On the front and back of a carrier that runs along a slotted barrel, something has to push chips off the barrel's top before they get under the dust band where it lifts behind the scraper. Heights are from the bore axis: the barrel's top lies at 23.5 mm, with a 16.4 mm wide middle land, on which the dust band lies flush with the top, and beside it two grooves 2.35 mm wide and 2.5 mm deep; the carrier is 36 mm wide with a 17 mm channel for the lifted band between two cheeks, each pierced by a 4 mm cross hole at 34 mm height, 10 mm in from the end. A drive block overhangs the carrier's end by 1 mm at 38 mm height, the carrier's ends rise and fall by about 0.3 mm under thrust, and 8 mm is free ahead of the carrier at the end of the stroke. Annual need: 10,000.

The edge must follow the barrel closely while the carrier moves by 0.3 mm, so the scraper floats instead of being fixed. Acetal slides on the barrel without marking it and makes good snap arms.

The plate is 3 mm thick and as wide as the carrier. Its edge runs 0.1 mm above the barrel's top, and two teeth reach down into the grooves. When the carrier dips, the edge rests on the barrel and the plate gives way upward; its top ends 0.8 mm under the drive block.

Two arms, 1.3 mm thick and 2 mm high, go in between the cheeks and snap into the 4 mm holes, which leave them play in height. Bending an arm by 0.55 mm over 8.5 mm strains it by 1.5 × 1.3 × 0.55 / 8.5² = 1.5 %, which acetal bears.

The part in CadQuery (millimetres):

```python
"""End scraper. Its back, at x = 0, lies on the carrier's end; two barbed arms snap into the cheeks."""

from math import sqrt
import cadquery as cq

CAP_GRID = 36
FINE_DRAFT = 0.6
SHUT_OFF = 3
VALLEY, LOBE_R = 22, 5.5
BARREL_TOP = CAP_GRID / 2 + LOBE_R
LAND_W = 16.4
GUTTER_W = 2.35
CARRIER_W = 36
CARRIER_TOP = 38
CARRIER_END = 73
CHANNEL_W = 17
SCRAPER_T, CATCH_D, CATCH_X, CATCH_Z, ARM_T, ARM_H, ARM_BARB = 3, 4, 63, 34, 1.3, 2, 0.6
ARM_Z = CATCH_Z - ARM_H / 2
SCRAPER_FLOAT = 0.8  # room under the drive block's tip, so that the scraper gives way when the carrier's end dips
DIMPLE, DIMPLE_DEPTH, DIMPLE_GRID, DIMPLE_Z = 3, 1.2, 24, 30.5  # in the scraper's face


def spaced(count, pitch):
    return [(k - (count - 1) / 2) * pitch for k in range(count)]


def mirrored(points, x=1, y=1):
    """A symmetric outline from its one half."""
    return [*points, *[(x * a, y * b) for a, b in reversed(points)]]


edge, gutter = BARREL_TOP + 0.1, LAND_W / 2 + GUTTER_W
wall, catch = CHANNEL_W / 2 - 0.05, CATCH_X - CARRIER_END + sqrt(CATCH_D**2 - ARM_H**2) / 2 - 0.25
arm = [(1, wall), (catch, wall), (catch, wall + ARM_BARB), (catch - 0.6, wall + ARM_BARB), (catch - 3, wall - 0.2), (catch - 3, wall - ARM_T), (1, wall - ARM_T)]

plan = cq.Sketch().push([(SCRAPER_T / 2, 0)]).rect(SCRAPER_T, CARRIER_W).reset().vertices(">X").fillet(1)
base = cq.Workplane("XY", origin=(0, 0, ARM_Z))
upper = base.placeSketch(plan).extrude(CARRIER_TOP - SCRAPER_FLOAT - ARM_Z, taper=FINE_DRAFT)
lower = base.placeSketch(plan).extrude(VALLEY + 0.2 - ARM_Z, taper=FINE_DRAFT)

# the edge follows the barrel's top and its two gutters
under = [(CARRIER_W, VALLEY), (CARRIER_W, edge), (gutter - 0.1, edge), (gutter - 0.2, VALLEY), (LAND_W / 2 + 0.6, VALLEY), (LAND_W / 2 + 0.5, edge)]
barrel = cq.Workplane("YZ").polyline(mirrored([(CARRIER_W, 0), *under], x=-1)).close().extrude(2 * SCRAPER_T, both=True)

arms = base.polyline(arm).close().extrude(ARM_H).mirror("XZ", union=True)

dimples = (
    cq.Sketch()
    .push([(y, DIMPLE_Z) for y in spaced(2, DIMPLE_GRID)])
    .rect(DIMPLE, DIMPLE)
    .reset()
    .vertices()
    .fillet(0.6)
)
dimple_cut = cq.Workplane("YZ", origin=(SCRAPER_T, 0, 0)).placeSketch(dimples).extrude(-DIMPLE_DEPTH, taper=SHUT_OFF)

result = upper.union(lower).cut(barrel).union(arms).cut(dimple_cut)
```
